Six of these stand side by side in front of a robot's camera drum and keep stones and kerbs off its window; at 100 robots that makes 600 a year. The drum is 62 mm across. Measured from its axis, two steel bars, one above and one below, reach from 17 to 27 mm behind it, and each takes the guard's ends in 3.1 mm holes, 34 mm above or below the axis. Four 3 mm steel rods, welded on at the noses, join neighbours to each other, but none crosses the gap between the middle two. The worst case is a 200 N knock from straight ahead on a single one. The tyres reach 60 mm ahead of the drum's axis and should meet a wall first. The camera looks out between the middle two, so each should hide as little as possible. Mud and rain are normal.

A thin round rod hides least, so the hoop is 3 mm wire bent to a U. Its centre line has a 34 mm radius, in line with the bars' holes, which leaves 1.5 mm to the drum. Its front lies 35.5 mm ahead of the axis, well behind the tyres.

With the legs hinged at the bars, I estimate about 600 MPa at the nose under 200 N, still to be tested. Mild steel would stay bent, so I use tempered 42CrMo4.

The legs run 27 mm back, right through the bars. The holes then take the bending, and the welds to the bars can sit at their rear faces, away from it. The rods' welds cannot: they lie at the nose, where the bending is greatest, so the 200 N test must be made with the rods welded on. This steel hardens beside a weld, so the hoop is preheated and tempered again afterwards, then coated against rust. One bend on a simple former makes all 600.

The part in CadQuery (millimetres):

```python
"""Guard hoop."""

import cadquery as cq

DRUM_Y, SEAM_Y = -126, -109  # the drum's axis; where its shell meets deck and belly
BAR_W = 10
ROD_D = 3
HOOP_R = 34
HOOP_LEG = SEAM_Y - DRUM_Y + BAR_W

path = (
    cq.Workplane("YZ")
    .moveTo(HOOP_LEG, HOOP_R)
    .lineTo(0, HOOP_R)
    .threePointArc((-HOOP_R, 0), (0, -HOOP_R))
    .lineTo(HOOP_LEG, -HOOP_R)
    .wire()
)

hoop = (
    cq.Workplane("XZ", origin=(0, HOOP_LEG, HOOP_R))
    .circle(ROD_D / 2)
    .sweep(path)
)

result = hoop
```
